Each main wheel of a 45 g toy aircraft hangs on a leg under the wing. Design that leg. Datum: the wheel's axle, in mm, y outboard and z up.

- Wheel: 13 diameter, hub 2.4 wide, free on a headed steel pin 1 × 5 with a 1.2 knurl under its head. The pin stays fixed in the leg.
- Socket above: 3.0 square inside, 4.8 square outside and 5.8 deep, opening downward at z 16.8, centred over the axle.
- Beside it is a flange with its outboard edge at y 3.2 and its top at z 19.7.
- Above the flange there is room to z 22.6 and y 8.9, and 5 fore and aft.
- Landings push up with 3 N. The leg must not drop out in flight or rattle.
- It is fitted by hand from below, without tools or glue.

Quantity: 200,000 a year.

A leg that fits by hand and stays put needs a spring, and PP can supply it in the same moulding.

The profile is 3 thick and lies flat in the mould. Two slides core the axle holes. The fork has a gap of 2.8 for the 2.4 hub, cheeks of 1.2, and 1 mm above the tyre. The 1.0 holes let the pin's knurl bite.

The landing load goes up a 2.4 × 3 stem to a shoulder at z 16.8, which bears on the socket's mouth. The tenon is 2.8 square, so it enters easily. Four small ribs bring it to 3.1 across, and they crush in the 3.0 socket to stop the rattle.

A hook 1.6 thick rises outside the flange and catches 0.6 over its edge. Its free length is 7, so springing past costs 1.5 × 1.6 × 0.6 / 7² = 2.9% strain, which PP stands for the few times it is fitted.

The part in build123d (millimetres):

```python
"""Main leg. Its origin lies on the axle."""

from build123d import *

WALL = 0.9
LEAD_IN = 0.3
SPLIT_Z = 26.2
GRIP_L = 2.9
CRUSH_R = 0.5
WHEEL_D = 13
AXLE_Z = WHEEL_D / 2
PIN_D = 1
FORK_GAP = 2.8
CHEEK_T = 1.2
FORK_BELOW = 1.8
LEG_T, LEG_W, TENON, TENON_PLAY, TENON_CRUSH = 3, 2.4, 3, 0.2, 0.05  # crush ribs take up the tenon's play
LEG_SOCKET = TENON + 2 * WALL
LEG_SOCKET_BOTTOM = SPLIT_Z - GRIP_L
LEDGE_Y, HOOK_T, HOOK_GRIP, HOOK_PLAY, HOOK_L = 3.2, 1.6, 0.6, 0.15, 7  # a spring hook holds each leg in its socket
ON_FACE = (Align.CENTER, Align.CENTER, Align.MIN)


def axle_hole():
    """Through both cheeks of a fork, with a lead-in at each side."""
    out = FORK_GAP / 2 + CHEEK_T
    with BuildPart(mode=Mode.PRIVATE) as hole:
        with BuildSketch():
            Polygon((0, 0), (PIN_D / 2, 0), (PIN_D / 2, out - LEAD_IN), (PIN_D / 2 + LEAD_IN, out + LEAD_IN), (0, out + LEAD_IN), align=None)
            mirror(about=Plane.XZ)
        revolve(axis=Axis.Y)
    return hole.part


out, crotch, shoulder, tenon = FORK_GAP / 2 + CHEEK_T, WHEEL_D / 2 + 1, LEG_SOCKET_BOTTOM - AXLE_Z, TENON - TENON_PLAY
inner, outer, barb = LEDGE_Y + HOOK_PLAY, LEDGE_Y + HOOK_PLAY + HOOK_T, SPLIT_Z + HOOK_PLAY - AXLE_Z
root = barb - HOOK_L
with BuildPart() as leg:
    with BuildSketch(Plane.YZ):
        Polygon((0, crotch), (FORK_GAP / 2, crotch), (FORK_GAP / 2, -FORK_BELOW), (out, -FORK_BELOW), (out, crotch + 1), (LEG_W / 2, crotch + 2.5),
                (LEG_W / 2, shoulder - 2), (LEG_SOCKET / 2 - 0.1, shoulder - 0.9), (LEG_SOCKET / 2 - 0.1, shoulder), (0, shoulder), align=None)
        mirror(about=Plane.YZ)
        Polygon((1, crotch + 1), (out, crotch + 1), (outer, root - 1), (outer, barb + 1.8), (inner + 0.3, barb + 1.8), (LEDGE_Y - HOOK_GRIP, barb + 0.2), (LEDGE_Y - HOOK_GRIP, barb),
                (inner, barb), (inner, root), (inner - 0.6, root - 0.6), (1, root - 0.6), align=None)  # hook
    extrude(amount=LEG_T / 2, both=True)
    fillet(leg.edges().group_by(Axis.Z)[0].filter_by(Axis.Y), 1.2)
    with Locations((0, 0, shoulder)):
        Box(tenon, tenon, 2 * GRIP_L - TENON_PLAY, align=ON_FACE)
    chamfer(leg.edges().group_by(Axis.Z)[-1], LEAD_IN)
    with Locations((0, 0, shoulder)), PolarLocations(TENON / 2 + TENON_CRUSH - CRUSH_R, 4):
        Cylinder(CRUSH_R, 2 * GRIP_L - 1, align=ON_FACE)
        with Locations((0, 0, 2 * GRIP_L - 1)):
            Cone(CRUSH_R, CRUSH_R - LEAD_IN, 2 * LEAD_IN, align=ON_FACE)
    add(axle_hole(), mode=Mode.SUBTRACT)

result = leg.part
```
